This is the white front upper cover of a flooded underwater camera drone, 3,000 a year; it follows a given hull surface about 50 mm high, with x forward, y from the centreline and z up from the seam. At z = 0 it meets a lower cover with a 1.8 mm lip in the inner half of its wall and screw posts at (72, ±144), (140, ±108) and, at z = 14, (186, ±33); a flush black deck fills a keyhole of R56 about x = 70 that widens to ±61 at the cross joint, x = −89. It closes on ducts 68 and 64 mm high (y = ±119, x = 14 and −86), on O-rings of 45.2 mm round a camera (x = 153 and 198.5) and 26 mm round lamps (y = ±62, x = 157 and 168), and on core ears with tops at z = 33.5 at (26, ±77) and (−59, ±77). Ahead of each lamp an oval cup passes out through the cover: it widens from 31.6 mm round at (176, ±62) to 47.2 mm wide and 36.2 mm high at (215.6, ±55.5), less what is trimmed off at its rim. Air and water must escape, and a lift by the side loops brings about 70 N.

The cover sees water on both sides, so it carries handling loads and no depth pressure. Injection-moulded PC-ABS, 2.4 mm thick, gives the curved surface, and the steel mould is worth its price at 3,000 a year.

- Round the keyhole the wall steps down to a ledge 3 mm wide and 1.1 mm thick. The deck lies on it and ends flush.
- At the seam, the inner half of the wall is cut back 2 mm for the lower cover's lip.
- Ribs stand at each O-ring and close it by 0.3 mm on the radius, so camera and lamps are held without screws.
- Bosses 6.4 mm across take thread-forming screws from below. One stands in each loop's arm and ties its two halves together there. The loop's strength is still to be tested.
- 95 vents of 2.2 mm on the shoulders and brow let air out at the top. They run along the mould's opening, so they need no slides.

CAD program (build123d, mm):

```python
"""Upper shell."""

import math
from functools import cache
from build123d import *

FRONT_X, REAR_X = 70, -128  # lift thrusters
DRIVE_X, DRIVE_Y = -50, 119  # middle of the drive thrusters
WALL = 2.4
GAP = 0.2  # between neighbouring mouldings
RIBS = [
    [(215, 0, 24), (213, 24, 23), (206, 48, 21), (198, 65, 19), (190, 76, 16)],
    [(207, 0, 33), (204, 24, 33), (196, 47, 32), (187, 65, 29), (180, 81, 18)],
    [(173, 0, 42), (171, 24, 42), (167, 48, 42), (164, 73, 37), (172, 83, 20), (169, 93, 16), (155, 116, 13), (131, 135, 11)],
    [(129, 0, 47), (124, 23, 47), (112, 42, 48), (121, 76, 42), (125, 85, 23), (122, 94, 19), (107, 119, 14), (104, 145, 10)],
    [None, None, (93, 53, 48), (95, 78, 44), (96, 87, 25), None, (83, 132, 12), (80, 152, 10)],
    [None, None, (70, 58, 49), (68, 82, 48), (70, 94, 30), None, (60, 140, 10), (59, 156, 9)],
    [None, None, (48, 54, 50), (45, 91, 50), (51, 107, 35), None, (42, 144, 9), (42, 158, 9)],
    [(12, 0, 50), (17, 23, 50), (29, 43, 50), (28, 96, 52), (38, 123, 38), (29, 140, 30), (25, 147, 14), (28, 160, 9)],
    [(-3, 0, 50), (0, 26, 50), (9, 53, 50), (12, 90, 52), (20, 122, 51), (19, 145, 40), (17, 157, 24), (15, 161, 9)],
    [(-22, 0, 49), (-20, 26, 49), (-12, 54, 49), (-9, 87, 51), (-6, 119, 54), (-6, 144, 44), (-6, 159, 26), (-6, 162, 9)],
    [(-42, 0, 48), (-42, 26, 48), (-41, 54, 48), (-44, 84, 50), (-44, 116, 55), (-44, 144, 46), (-44, 160, 28), (-44, 163, 9)],
    [(-60, 0, 47), (-62, 24, 47), (-70, 49, 47), (-86, 80, 48), (-91, 111, 52), (-91, 140, 45), (-90, 157, 27), (-88, 161, 9)],
    [(-75, 0, 46), (-79, 21, 46), (-91, 38, 45), (-107, 78, 45), (-102, 107, 51), (-100, 138, 43), (-98, 155, 26), (-98, 160, 9)],
    [None, None, (-108, 49, 42), (-119, 70, 39), (-109, 96, 37), (-103, 127, 33), (-102, 146, 13), (-109, 158, 9)],
    [None, None, (-128, 53, 37), (-134, 63, 33), (-127, 74, 27), None, (-120, 143, 9), (-124, 156, 9)],
    [None, None, (-149, 49, 33), (-152, 59, 27), (-149, 65, 20), None, (-143, 133, 10), (-142, 151, 9)],
    [(-182, 0, 36), (-178, 21, 36), (-166, 38, 33), (-169, 58, 23), (-168, 69, 16), (-176, 91, 14), (-164, 117, 11), (-157, 144, 9)],
    [(-194, 0, 23), (-192, 25, 23), (-187, 46, 21), (-185, 63, 19), (-186, 78, 16), (-186, 97, 14), (-176, 120, 11), (-168, 136, 9)],
    [(-208, 0, 10), (-207, 28, 10), (-205, 53, 10), (-201, 72, 10), (-198, 87, 9), (-194, 103, 9), (-186, 118, 9), (-178, 127, 9)],
]
MOUND_TOP, MOUND_LIP = 55, 2
MOUNDS = {FRONT_X: ((47, -2), (42, 0), (36, 2)), REAR_X: ((44, -3), (41, 0), (35, 3))}  # control rings: radius, height above the top
JOINT_X = -89  # where white meets black across the pods
DECK_R, DECK_WAIST = 56, 61  # the deck's round end and its half width at the pods
TONGUE_R, TONGUE_X = 56, -138  # the round end of the white belly, behind the rear tunnel
LAP, LAP_PLAY = 3, 0.1  # along their joints the black covers lie so far over a ledge of the white ones, each half a wall thick
LIP_H, LIP_LEAN = 1.8, 0.15  # at the seam the lower covers' lip stands in a rebate of the upper ones
LIP_BREAKS = ((-220, -190, 0, 8), (-95, -88, 150, 170), (-46, -30, 150, 170), (172, 220, 0, 100))  # from x, to x, from y, to y: at the gates, the joint and the nose
DUCT_BREAK = ((-124, 60), (102, 60), (102, 100), (36, 136), (36, 170), (-112, 170), (-112, 100), (-124, 100))  # where the ducts are the loops' inner edge
KEEPERS, KEEPER_Y = (-66, -22), 158.5  # x of the ribs behind the lip on each flank, which make its rebate a groove, and their inner edge
VENT_D = 2.2
VENT_PITCH = 10
SHOULDER_VENTS = ((67, -41, 5), (75, -48, 7), (83, -47, 7), (91, -45, 7))  # rows: y, first x, count
BROW_VENTS = ((100, 73, 19, 4.9), (105, 82, 15, 4.3), (110, 86, 9, 4.1))  # arcs: centre x, radius, count, degrees apart
SHELL_SCREWS = ((72, 144, 0), (140, 108, 0), (186, 33, 14))
EAR_Z = 30.5  # the core's ears tie the white shells and the tail together
CORE_SCREWS = ((26, 77, EAR_Z), (-59, 77, EAR_Z))
BOSS_D = 6.4
PILOT_D = 2.3
SPIGOT = 1.2
DRAFT = 0.6
RIB = 1.3  # at its free edge
DUCT_RIBS, CAMERA_RIBS, LAMP_RIBS = (-86, 14), (153, 198.5), (157, 168)  # x of the cradles
CAMERA_SPINE = (133.5, 9.3)  # from x, y: ribs that tie the camera's cradles and take a bump on its flange
GRIP_CORD, GRIP_SQUEEZE = 1.5, 0.3  # the cradles of camera and lamps close on O-rings
DUCT_WALL = 2.2
INLET = ((-26, 89, 149, 30), (-12, 89, 149, 30), (2, 88.5, 149, 30.5), (16, 87, 148, 32), (30, 85, 143, 33), (44, 84, 136, 31), (58, 84, 128, 28),
         (72, 84.5, 120, 25), (84, 86, 114, 20), (92, 88, 108, 13), (96, 91, 103, 6))
OUTLET = ((-68, 89, 149, 30), (-77, 89, 149, 30), (-86, 89, 149, 30), (-94, 89, 149, 31), (-101, 89, 148, 32), (-107, 89, 142, 33), (-114, 89, 135, 33), (-124, 89, 130, 33))
LUG_T = 3
RING_R = 32.5
RING_HALF = 22
FLANGE_R, FLANGE_HALF = 35.5, 1.5
GUARD_L = 6
CAMERA_X = 146
CAN_FLANGE_D = 54
CAN_FLANGE_T = 6
BEZEL_D = 47
BEZEL_Z = 55
CAP_T = 4
DOWEL_R = 24.5
CAN_GROOVE_D = 42.2
LAMP_Y = 62
LAMP_D = 28
LAMP_GROOVE_D = 23
CUP_WALL = 1.6
CUP = ((177.6, 62, 14.2, 14.2), (214, 55.5, 22, 16.5))  # the oval recess: x, y, half width, half height
FLIP = Rot(180, 0, 0)  # upper port to lower starboard


def pairs(places):
    """Each place on the port side and on the starboard side."""
    return [(x, side * y, *rest) for x, y, *rest in places for side in (1, -1)]


def turned(*outline):
    """A solid of revolution about z through (radius, z) corners."""
    with BuildPart() as part:
        with BuildSketch(Plane.XZ):
            Polygon(*outline, align=None)
        revolve(axis=Axis.Z)
    return part.part


def peg(x, y, d, tip, root):
    """A drafted round boss or core pin along z, d across at its tip."""
    grow = abs(root - tip) * math.tan(math.radians(DRAFT))
    return Pos(x, y) * turned((0, tip), (d / 2, tip), (d / 2 + grow, root), (0, root))


def fin(x0, x1, y0, y1, tip, root):
    """A drafted rib or slot along z that covers that rectangle at its tip."""
    with BuildPart() as part:
        with BuildSketch(Plane.XY.offset(tip)), Locations(((x0 + x1) / 2, (y0 + y1) / 2)):
            Rectangle(abs(x1 - x0), abs(y1 - y0))
        extrude(amount=root - tip, taper=-DRAFT)
    return part.part


def ovals(sections, ruled=False):
    """A loft along x through upright ellipses (x, y, half width, half height)."""
    turns = [k * math.pi / 8 for k in range(16)]
    rings = [[(x, y + a * math.sin(t), -b * math.cos(t)) for t in turns] for x, y, a, b in sections]
    return Solid.make_loft([Wire([Edge.make_spline(ring, periodic=True, parameters=list(range(17)))]) for ring in rings], ruled)


def along_x(x, y=0):
    """Places a piece that is drawn along z so that it looks forward."""
    return Plane(origin=(x, y, 0), x_dir=(0, 1, 0), z_dir=(1, 0, 0)).location


@cache
def control_net():
    """The ribs as a net of quads. Its free edges run down to the seam, or up to the top of a mound; the quads beyond only steer the surface."""
    at = {(i, side * j): Vector(p[0], side * p[1], p[2]) for i, rib in enumerate(RIBS) for j, p in enumerate(rib) if p for side in (1, -1)}
    cells = [((i, j), (i, j + 1), (i + 1, j + 1), (i + 1, j)) for i, j in at]
    quads = [q for q in cells if all(v in at for v in q)]
    sides = {(q[k - 1], q[k]) for q in quads for k in range(4)}
    after = {a: b for a, b in sorted(sides) if (b, a) not in sides}
    before = {b: a for a, b in after.items()}
    beyond = []
    for a, b in after.items():
        p = at[a]
        if abs(a[1]) <= 2 and 0 < a[0] < len(RIBS) - 1:
            x = min(MOUNDS, key=lambda axis: abs(p.X - axis))
            turn = round(math.degrees(math.atan2(p.Y, p.X - x)) / 22.5) * 22.5
            rings = [Vector(r, 0, MOUND_TOP + z).rotate(Axis.Z, turn) + (x, 0, 0) for r, z in MOUNDS[x]]
        else:
            way = sum((Vector(d.Y, -d.X).normalized() for d in (at[b] - p, p - at[before[a]])), Vector())
            flare = way.normalized() * (1 + 0.08 * p.Z)
            rings = [Vector(p.X, p.Y, 0) + flare, Vector(p.X, p.Y, -p.Z) + flare * 0.4]
        at.update({(*a, k): ring for k, ring in enumerate(rings)})
        ours, theirs = ([v] + [(*v, k) for k in range(len(rings))] for v in (a, b))
        *strip, last = zip(theirs, ours, ours[1:], theirs[1:])
        quads += strip
        beyond.append(last)
    return at, quads, beyond


@cache
def patches():
    """A bicubic patch for each quad, as 4 x 4 poles: together they are one smooth subdivision surface."""
    at, quads, beyond = control_net()
    around = {v: [q for q in quads + beyond if v in q] for v in at}

    @cache
    def inner(q, v):
        k, n = q.index(v), len(around[v])
        return (at[v] * n + (at[q[k - 1]] + at[q[k - 3]]) * 2 + at[q[k - 2]]) / (n + 5)

    @cache
    def edge(v, w):
        near = [inner(q, v) for q in around[v] if w in q]
        return sum(near, Vector()) / len(near)

    return [[[edge(a, a), edge(a, d), edge(d, a), edge(d, d)],
             [edge(a, b), inner(q, a), inner(q, d), edge(d, c)],
             [edge(b, a), inner(q, b), inner(q, c), edge(c, d)],
             [edge(b, b), edge(b, c), edge(c, b), edge(c, c)]] for q in quads for a, b, c, d in [q]]


@cache
def normals():
    """The outward normal at 4 x 4 points of each patch: level along the seam, and alike where patches meet."""
    faces = [Face.make_bezier_surface(net) for net in patches()]
    spots = [[[face.position_at(u / 3, v / 3) for v in range(4)] for u in range(4)] for face in faces]
    name = lambda p: tuple(round(c + 0.00037, 3) for c in p)
    summed = {}
    for face, grid in zip(faces, spots):
        for u, row in enumerate(grid):
            for v, p in enumerate(row):
                summed[name(p)] = summed.get(name(p), Vector()) + face.normal_at(u / 3, v / 3)

    def normal(p):
        n = summed[name(p)].normalized()
        return Vector(n.X, n.Y, 0 if abs(p.Z) < 1e-6 else MOUND_LIP / WALL if abs(p.Z - MOUND_TOP) < 1e-6 else n.Z)

    return [[[(p, normal(p)) for p in row] for row in grid] for grid in spots]


def poles(p):
    """Those of the cubic through four points."""
    return [p[0], (p[1] * 18 - p[0] * 5 - p[2] * 9 + p[3] * 2) / 6, (p[2] * 18 - p[3] * 5 - p[1] * 9 + p[0] * 2) / 6, p[3]]


@cache
def surface(depth):
    """The upper skin at that depth under its outside: its faces with the flat tops of the mounds, and its outlines at the seam."""
    faces, low, high = [], [], []
    for grid in normals():
        rows = [poles([p - n * depth for p, n in row]) for row in grid]
        net = list(zip(*map(poles, zip(*rows))))
        faces.append(Face.make_bezier_surface(net))
        for rim, z in ((low, 0), (high, MOUND_TOP)):
            if all(abs(row[3][0].Z - z) < 1e-6 for row in grid):
                rim.append(Edge.make_bezier(*(row[3] for row in net)))
    return faces + [Face(w) for w in Wire.combine(high)], Wire.combine(low)


def seam_face(depth):
    outline, *loops = sorted(surface(depth)[1], key=lambda w: -w.length)
    return Face(outline, loops)


@cache
def hull(depth=0):
    """All that lies under the upper skin at that depth, down to the seam."""
    return Solid(Shell([*surface(depth)[0], seam_face(depth)]))


@cache
def skin():
    """The upper half of the skin, one wall thick. The lower half is the same, turned over."""
    return Solid(Shell([*surface(0)[0], *surface(WALL)[0], *seam_face(0).cut(seam_face(WALL)).faces()]))


def seam_rings(*profile):
    """A profile of (depth, z) corners, run along the seam: first round the outside, then round the hole of each loop."""
    faces = []
    for grid in normals():
        if all(abs(row[3][0].Z) < 1e-6 for row in grid):
            rails = [poles([p - n * depth + (0, 0, z) for *_, (p, n) in grid]) for depth, z in profile]
            faces += [Face.make_bezier_surface([rails[k - 1], rails[k]]) for k in range(len(rails))]
    return sorted((Solid(Shell(ring)).fix() for ring in Face.sew_faces(faces)), key=lambda ring: -abs(ring.volume))


@cache
def duct_form(out):
    """The port duct's passage with its seat for the thruster, grown by out."""
    def grown(rows):
        for k, (x, y0, y1, h) in enumerate(rows):
            a, b = rows[max(k - 1, 0)], rows[min(k + 1, len(rows) - 1)]
            lean = math.atan((a[3] - b[3]) / (b[0] - a[0])) if x > 60 else 0
            yield x + out * math.sin(lean), (y0 + y1) / 2, (y1 - y0) / 2 + out * math.cos(lean), h + out * math.cos(lean)

    r, f, half = RING_R + 0.1 + out, FLANGE_R + 0.2 + out, FLANGE_HALF + 0.1 + out
    aft, fore = -RING_HALF - 0.1 - out, RING_HALF + GUARD_L + 0.1 + out
    seat = turned((0, aft - 1), (r, aft), (r, -half - 0.1), (f, -half), (f, half), (r, half + 0.1), (r, fore), (0, fore + 1))
    return (along_x(DRIVE_X, DRIVE_Y) * Rot(0, 0, -90) * seat).fuse(ovals(grown(INLET)), ovals(grown(OUTLET)))


def cup_form(out):
    """The port lamp's recess, grown by out."""
    (x0, y0, a0, b0), (x1, y1, a1, b1) = CUP
    return ovals([(x0 - out, y0, a0 + out, b0 + out), (x1 + out, y1, a1 + out, b1 + out)], ruled=True)


def duct_notches():
    return [duct_form(DUCT_WALL + GAP), FLIP * duct_form(DUCT_WALL + GAP)]


def nose_notches():
    """Room for the camera with its dowel, the lamps and their recesses."""
    can, flange, bezel = CAN_GROOVE_D / 2 + GRIP_CORD - GRIP_SQUEEZE, CAN_FLANGE_D / 2 + GAP, BEZEL_D / 2 + GAP
    back, front = -CAP_T - 0.1, CAN_FLANGE_T + 0.1
    camera = turned((0, -16), (14, -15), (14, back - 0.15), (flange, back), (flange, front), (can, front + 0.1), (can, BEZEL_Z), (bezel, BEZEL_Z + 0.1), (bezel, 80), (0, 80))
    dowel = Pos(CAMERA_RIBS[0], 0) * Solid.make_box(6, 2 * DOWEL_R + 2.4, 2.1, Plane((-3, -DOWEL_R - 1.2, -1)))
    lamp = along_x(LAMP_RIBS[0] - 3, LAMP_Y) * Rot(0, 0, -90) * Solid.make_cylinder(LAMP_GROOVE_D / 2 + GRIP_CORD - GRIP_SQUEEZE, LAMP_RIBS[1] - LAMP_RIBS[0] + 6)
    cup = cup_form(CUP_WALL + GAP)
    return [along_x(CAMERA_X) * Rot(0, 0, -90) * camera, dowel, lamp, FLIP * lamp, cup, FLIP * cup]


def cradles():
    """Ribs that hold the ducts, the camera and the lamps at the seam"""
    spans = [(x, side * 88, side * 170) for x in DUCT_RIBS for side in (1, -1)] + [(x, side * 44, side * 79) for x in LAMP_RIBS for side in (1, -1)]
    with BuildPart() as camera:
        add([fin(x - RIB / 2, x + RIB / 2, -28, 28, GAP, MOUND_TOP) for x in CAMERA_RIBS])
        add([fin(x, CAMERA_RIBS[1], y - RIB / 2, y + RIB / 2, GAP, MOUND_TOP) for x, y in pairs([CAMERA_SPINE])])
    return [fin(x - RIB / 2, x + RIB / 2, y0, y1, GAP, MOUND_TOP) for x, y0, y1 in spans] + list(camera.solids())


def keepers():
    return [fin(x - RIB / 2, x + RIB / 2, y, math.copysign(170, y), GAP, MOUND_TOP) for x, y in pairs([(x, KEEPER_Y) for x in KEEPERS])]


def seam_runs(short, *profile):
    """Those rings less their breaks; each run stops so much short."""
    outline, *loops = seam_rings(*profile)
    breaks = [Solid.make_box(x1 - x0 + 2 * short, y1 - y0 + 2 * short, 10, Plane((x0 - short, y0 - short, -5))) for x0, x1, y0, y1 in LIP_BREAKS]
    with BuildPart() as duct:
        with BuildSketch():
            Polygon(*DUCT_BREAK, align=None)
            offset(amount=short + GAP, kind=Kind.INTERSECTION)
        extrude(amount=5, both=True)
    runs = [outline.cut(*breaks, *(FLIP * box for box in breaks)), *(loop.cut(duct.part, FLIP * duct.part) for loop in loops)]
    return [solid for run in runs for solid in run.solids()]


@cache
def rebates():
    """The lips' room in an upper cover's wall."""
    return seam_runs(0, (WALL / 2 - LIP_LEAN / 2, -1), (WALL / 2 + LIP_LEAN, LIP_H + GAP), (WALL + 1, LIP_H + GAP), (WALL + 1, -1))


def upper_shell_ribs():
    """Its ribs and bosses. The flanks' ribs are notched for the lip, and stand close behind it."""
    groove = seam_rings((-1, -1), (-1, LIP_H + GAP), (WALL + LAP_PLAY, LIP_H + GAP), (WALL + LAP_PLAY / 2, -1))[0]
    flanks = [rib for rib in cradles() + keepers() if abs(rib.center().Y) > LAMP_Y + LAMP_D]
    others = [rib for rib in cradles() if abs(rib.center().Y) < LAMP_Y + LAMP_D]
    return inside([rib.cut(groove) for rib in flanks] + others + bosses(SHELL_SCREWS) + bosses(CORE_SCREWS, LUG_T))


def bosses(screws, raised=-SPIGOT):
    return [peg(x, y, BOSS_D, z + raised, MOUND_TOP) for x, y, z in pairs(screws)]


def pilots(screws):
    """Holes for the screws, cored up to the wall."""
    under = lambda x, y: max(p.Z for p, _ in hull().find_intersection_points(Axis((x, y, 0), (0, 0, 1)))) - WALL - 0.3
    deep = [(x, y, z, under(x, y)) for x, y, z in screws]
    return [peg(x, y, PILOT_D - (top - z) * math.tan(math.radians(DRAFT)), top, z - 3) for x, y, z, top in pairs(deep)]


def inside(features):
    """Bosses and ribs, trimmed to end in the middle of the wall."""
    return Compound(hull(WALL / 2).fuse(Solid.make_box(440, 340, 40, Plane((-220, -170, -40)))).intersect(Compound(features)).solids())


def vents(places, low):
    return [Solid.make_cylinder(VENT_D / 2, MOUND_TOP + 2 - low, Plane((x, y, low))) for x, y in places]


def white_vents():
    shoulders = pairs([(x + k * VENT_PITCH, y) for y, x, count in SHOULDER_VENTS for k in range(count)])
    brow = [(x + r * math.cos(t), r * math.sin(t)) for x, r, count, step in BROW_VENTS for t in (math.radians(step * (k - count // 2)) for k in range(count))]
    return vents(shoulders, 44) + vents(brow, 29)


def field(black, keyhole, lap=0):
    """The part of the skin that a cover takes: aft of the joint or ahead of it, with the deck's keyhole above or the belly's tongue below. lap moves the joint into the black."""
    with BuildPart() as part:
        with BuildSketch(Plane.XY.offset(-40)) as plan:
            with Locations((JOINT_X, 0)):
                Rectangle(140, 360, align=(Align.MAX, Align.CENTER))
            if keyhole:
                Polygon((JOINT_X - 5, -DECK_WAIST), (FRONT_X, -DECK_R), (FRONT_X, DECK_R), (JOINT_X - 5, DECK_WAIST), align=None)
                with Locations((FRONT_X, 0)):
                    Circle(DECK_R)
            else:
                with Locations((JOINT_X, 0)):
                    SlotCenterToCenter(2 * (JOINT_X - TONGUE_X), 2 * TONGUE_R, mode=Mode.SUBTRACT)
            fillet([v for v in plan.vertices() if abs(v.X - JOINT_X) < 0.1 and abs(v.Y) < 100], 18 if keyhole else 8)
            if grow := (0 if black else GAP) - lap:
                offset(amount=grow)
            if not black:
                aft = plan.face()
                Rectangle(440, 340, mode=Mode.REPLACE)
                add(aft, mode=Mode.SUBTRACT)
        extrude(amount=100)
    return part.part


def lap_room(black, keyhole):
    """What a cover's wall gives up along the joint: a black one its inner half, a white one the outer half of its ledge."""
    if black:
        return field(False, keyhole, LAP + GAP) & hull(WALL / 2)
    return field(True, keyhole, -GAP).cut(hull(WALL / 2 + LAP_PLAY))


with BuildPart() as shell:
    add(skin())
    add(field(black=False, keyhole=True, lap=LAP), mode=Mode.INTERSECT)
    add([lap_room(black=False, keyhole=True), *rebates()], mode=Mode.SUBTRACT)
    add(upper_shell_ribs())
    add(duct_notches() + nose_notches(), mode=Mode.SUBTRACT)
    add(pilots(SHELL_SCREWS + CORE_SCREWS) + white_vents(), mode=Mode.SUBTRACT)

result = shell.part
```
